Straight two-armed lever that turns a servo's shaft into a pull on a model helicopter's tail linkage. The owner drills the link hole where he wants it, up to 16 mm from the shaft, on either arm.

- Shaft: 25-tooth spline, 5.9 mm over the tips and 5.3 mm at the roots, 3.3 mm long. The horn must stay tight on it without play, also in damp air.
- Screw: M3 × 6, pan head 5.6 mm across, into the shaft's end.
- Below the spline's foot: the servo's 12.4 mm boss, 0.3 mm lower. The linkage must pass well clear of it.
- Torque 0.59 N m at stall, which is 59 N at 10 mm.
- -10 to +65 °C, vibration, 5,000 a year.

An owner with a hand drill and a repeated moulded spline both suit acetal, so the horn is injection-moulded in POM. The mould parts under the arms, the sides have 1° of draft, and the gate is at one tip.

It is 40 mm long with 2.1 mm tip radii, so a link can sit up to 17.9 mm out. There the stall pull is 33 N. At the hub's edge, 13.6 mm in, the arm is 2.6 mm thick and about 6.6 mm wide, and bends with about 24 MPa. Strength when hot and damp has to be tested.

The spline socket is 0.06 mm smaller across than the shaft, because plastic grows in damp and heat and would otherwise work loose. For nylon that is not enough: in damp air PA6 takes up about 6% of water and grows by some 1.5%, or 0.09 mm across the spline, which would leave about 0.03 mm of play. Acetal, in a mould cut for its shrinkage, grows by only about 0.01 mm in the damp and 0.03 mm at 65 °C, and so keeps about 0.02 mm of the press when both come together. It also creeps under a lasting press, so its grip after long heat has to be tested. A neck 8 mm across leaves 1 mm of wall round it and lifts the arms 3.1 mm above the socket's mouth, clear of the boss. The screw's head sits in a 6.2 mm recess and clamps a 1 mm floor against the shaft's end.

The model, in build123d:

```python
"""Horn. The origin is the mouth of its spline socket."""

import math
from build123d import *

SPLINE_TEETH, SPLINE_D, SPLINE_ROOT_D, SPLINE_LAND = 25, 5.9, 5.3, 0.14  # the standard 25T, 6 mm servo spline
SPLINE_FOOT = 33
SPLINE_TOP = 36.3
HORN_SPAN, HORN_ROOT_W, HORN_TIP_R, HORN_ARM_T, HORN_EDGE_R = 40, 7.4, 2.1, 2.6, 0.5
HORN_REACH = HORN_SPAN / 2 - HORN_TIP_R  # the centre of the tip's radius, the farthest out that a link can sit
HORN_H, HORN_HUB_D, HORN_NECK_D, HORN_FLOOR = 5.7, 8.6, 8, 1
HORN_RECESS_D, HORN_HOLE_D, HORN_DRAFT, HORN_ROOT_R = 6.2, 3.2, 1, 0.25
HORN_PRESS = 0.06  # its socket is so much smaller across than the 25T spline, and stays tight when the acetal has grown in damp and heat
UP = (Align.CENTER, Align.CENTER, Align.MIN)
level = Plane.XY.offset


def polar(radius, angle):
    return radius * math.cos(angle), radius * math.sin(angle)


def spline_corners(press=0.0):
    """The straight-sided serrations of the output spline, or of a socket that is smaller across by the press."""
    step = 2 * math.pi / SPLINE_TEETH
    corners = [(SPLINE_D / 2, 0, -1), (SPLINE_D / 2, 0, 1), (SPLINE_ROOT_D / 2, 0.5, -1), (SPLINE_ROOT_D / 2, 0.5, 1)]
    return [polar(r - press / 2, (k + part) * step + side * SPLINE_LAND / 2 / r) for k in range(SPLINE_TEETH) for r, part, side in corners]


def rim(part, z, radius, x=0.0):
    """The circular edge of that radius about the upright through x, at height z."""
    circles = part.edges().filter_by(GeomType.CIRCLE)
    return [e for e in circles if abs(e.radius - radius) < 1e-4 and (e.arc_center - Vector(x, 0, z)).length < 1e-4]


arm_z, socket = HORN_H - HORN_ARM_T, SPLINE_TOP - SPLINE_FOOT
tip_x, lean = HORN_REACH, math.tan(math.radians(HORN_DRAFT))
slope = math.asin((HORN_ROOT_W / 2 - HORN_TIP_R) / tip_x)
end_x, end_y, root_y = tip_x + HORN_TIP_R * math.sin(slope), HORN_TIP_R * math.cos(slope), HORN_ROOT_W / 2 / math.cos(slope)
with BuildPart() as horn:
    with BuildSketch(level(arm_z)):
        with BuildLine():
            ThreePointArc((end_x, -end_y), (HORN_SPAN / 2, 0), (end_x, end_y))
            Polyline((end_x, end_y), (0, root_y), (-end_x, end_y))
            ThreePointArc((-end_x, end_y), (-HORN_SPAN / 2, 0), (-end_x, -end_y))
            Polyline((-end_x, -end_y), (0, -root_y), (end_x, -end_y))
        make_face()
    extrude(amount=HORN_ARM_T, taper=HORN_DRAFT)
    with Locations((0, 0, arm_z)):
        Cone(HORN_HUB_D / 2, HORN_HUB_D / 2 - HORN_ARM_T * lean, HORN_ARM_T, align=UP)
    fillet(horn.faces().sort_by(Axis.Z)[-1].outer_wire().edges(), HORN_EDGE_R)
    Cone(HORN_NECK_D / 2 - arm_z * lean, HORN_NECK_D / 2, arm_z, align=UP)
    with BuildSketch():
        Polygon(*spline_corners(HORN_PRESS), align=None)
    extrude(amount=socket, mode=Mode.SUBTRACT)
    Hole(HORN_HOLE_D / 2)
    with Locations((0, 0, socket + HORN_FLOOR)):
        depth = HORN_H - socket - HORN_FLOOR
        Cone(HORN_RECESS_D / 2, HORN_RECESS_D / 2 + depth * lean, depth, align=UP, mode=Mode.SUBTRACT)
    fillet(rim(horn, arm_z, HORN_NECK_D / 2) + rim(horn, socket + HORN_FLOOR, HORN_RECESS_D / 2), HORN_ROOT_R)

result = horn.part
```
